- One of two folding blades of an aircraft propeller that turns counter-clockwise, seen from above.
- The propeller is 381 mm across with 132 mm pitch, as its motor is rated for.
- Pivot: a fixed steel sleeve, 6 mm across and parallel to the rotor's axis, 22.5 mm from it.
- Between the washers on the sleeve, 11 mm across, there is 3 mm of height for the blade.
- A bar 12 mm wide under the lower washer and a cap 11 mm wide over the upper one run from the sleeve to the rotor's axis, where they widen to 16 and 17 mm. The blade must clear both as it folds.
- The blade must swing at least 90° each way to fold, and line itself up when spinning.
- Load: 12.5 N of lift from each blade at full power. Motor speed without load: 10,080 rpm on a full battery (25.2 V at 400 rpm/V), which the root must survive.
- Outdoors, dry, 0 to 40 °C.
- 9,000 a year.

Spin and lift both load the root. The blade weighs 7.8 g with its mass centre 89 mm from the rotor's axis, so at 10,080 rpm (1,056 rad/s) it pulls 0.0078 × 0.089 × 1,056² = 774 N. The root is 13 mm wide and 3 mm thick with a 6.2 mm hole, which leaves 20.4 mm² and gives 38 MPa. Lift, centred about 104 mm beyond the neck, bends it with 12.5 × 104 / 19.5 mm³ = 67 MPa, before the spin straightens the blade. Glass-filled nylon should carry both, which a test must confirm, and moulding forms the twist at no extra work.

From the pivot the blade reaches 168 mm, which makes the diameter 381 mm. It is widest, 34 mm seen from above, at 30 mm from the pivot, and narrows to 15.5 mm at the tip. The angle falls from 19° to 6.5°. From mid-span outward this gives a pitch of about 136 mm, 3% over the nominal.

The underside is flat across and the back is crowned. The edges keep a land of 0.7 mm or more, so the melt can fill them. The mould parts along those edges.

The part in build123d (millimetres):

```python
"""Blade CCW. hand 1 turns counter-clockwise, seen from above.
The origin is on the pivot's axis, at the middle of the root's height; x runs out to the tip, and z up.
Blade rows: x, leading edge, trailing edge, land at the edges, crown, pitch angle."""

import math
from build123d import *

blade_root_t = 3
blade_sleeve = 6
blade_root_r = 6.5
blade_neck = [(7, 6.5, -6.5, 3, 0, 0), (14, 8, -9, 2.1, 0.7, 5), (22, 11, -14.5, 1.1, 1.3, 13), (30, 14, -20, 0.8, 1.2, 19)]
blade_span = [blade_neck[-1], (76, 12, -16, 0.7, 0.9, 12.5), (122, 9.5, -12, 0.7, 0.55, 8.5), (168, 7, -8.5, 0.7, 0.3, 6.5)]


def level(z):
    return Plane.XY.offset(z)


def outline(points, plane=Plane.XY):
    """A face through corners (x, y) or (x, y, radius)."""
    if sum(a[0] * b[1] - b[0] * a[1] for a, b in zip(points, [*points[1:], points[0]])) < 0:
        points = points[::-1]
    corners, ends = [Vector(*p[:2]) for p in points], []
    for k, (p, at) in enumerate(zip(points, corners)):
        back, on = (corners[k - 1] - at).normalized(), (corners[(k + 1) % len(points)] - at).normalized()
        half, r = math.radians(back.get_angle(on)) / 2, p[2] if len(p) > 2 else 0
        ends.append((at + back * (r / math.tan(half)), at + (back + on).normalized() * (r / math.sin(half) - r), at + on * (r / math.tan(half))) if r else (at,))
    edges = []
    for this, following in zip(ends, ends[1:] + ends[:1]):
        if len(this) == 3:
            edges.append(Edge.make_three_point_arc(*this))
        if (this[-1] - following[0]).length > 1e-6:
            edges.append(Edge.make_line(this[-1], following[0]))
    face = Face(Wire(edges))
    return plane * (face if face.normal_at().Z > 0 else -face)


def both_sides(half):
    """Corners given for y > 0, and their mirror image."""
    return [*half, *[(p[0], -p[1], *p[2:]) for p in half[::-1] if p[1]]]


def disc(r, at=(0, 0), plane=Plane.XY):
    return plane * (Pos(*at) * Face(Wire.make_circle(r)))


def pad(sketch, amount, draft=0, mode=Mode.ADD):
    """Extrudes each face along its normal; with draft, the sides lean in from the face."""
    solids = []
    for face in sketch if isinstance(sketch, list) else sketch.faces():
        normal = face.normal_at() * math.copysign(1, amount)
        solid = Solid.extrude(face, normal * abs(amount))
        sides = [f for f in solid.faces() if abs(f.normal_at().dot(normal)) < 0.5]
        solids.append(solid.draft(sides, Plane(face.center(), z_dir=normal), draft) if draft else solid)
    add(solids, mode=mode)


def pocket(face, amount, draft=0):
    pad(face, amount, draft, Mode.SUBTRACT)


def through(points, d, top, depth=None):
    """Upright holes, down from the height top."""
    pocket([disc(d / 2, p, level(top)) for p in points], -(depth or top))


def blade_section(row, hand):
    """Flat underside, crowned back, and a land at each edge."""
    x, lead, trail, land, crown, angle = row
    point = lambda y, lift: Vector(x, hand * y, y * math.tan(math.radians(angle)) + lift)
    back = Edge.make_bezier(point(lead, land / 2), point(0.7 * lead + 0.3 * trail, land / 2 + 2 * crown), point(trail, land / 2))
    corners = [point(trail, land / 2), point(trail, -land / 2), point(lead, -land / 2), point(lead, land / 2)]
    return Face(Wire([back, *[Edge.make_line(a, b) for a, b in zip(corners, corners[1:])]]))


hand = 1

r = blade_root_r
with BuildPart() as blade:
    pad(outline(both_sides([(-r, r, r), (blade_neck[0][0], r)]), level(-blade_root_t / 2)), blade_root_t)
    for rows in (blade_neck, blade_span):
        loft([blade_section(row, hand) for row in rows])
    through([(0, 0)], blade_sleeve + 0.2, blade_root_t / 2, blade_root_t)

result = blade.part
```
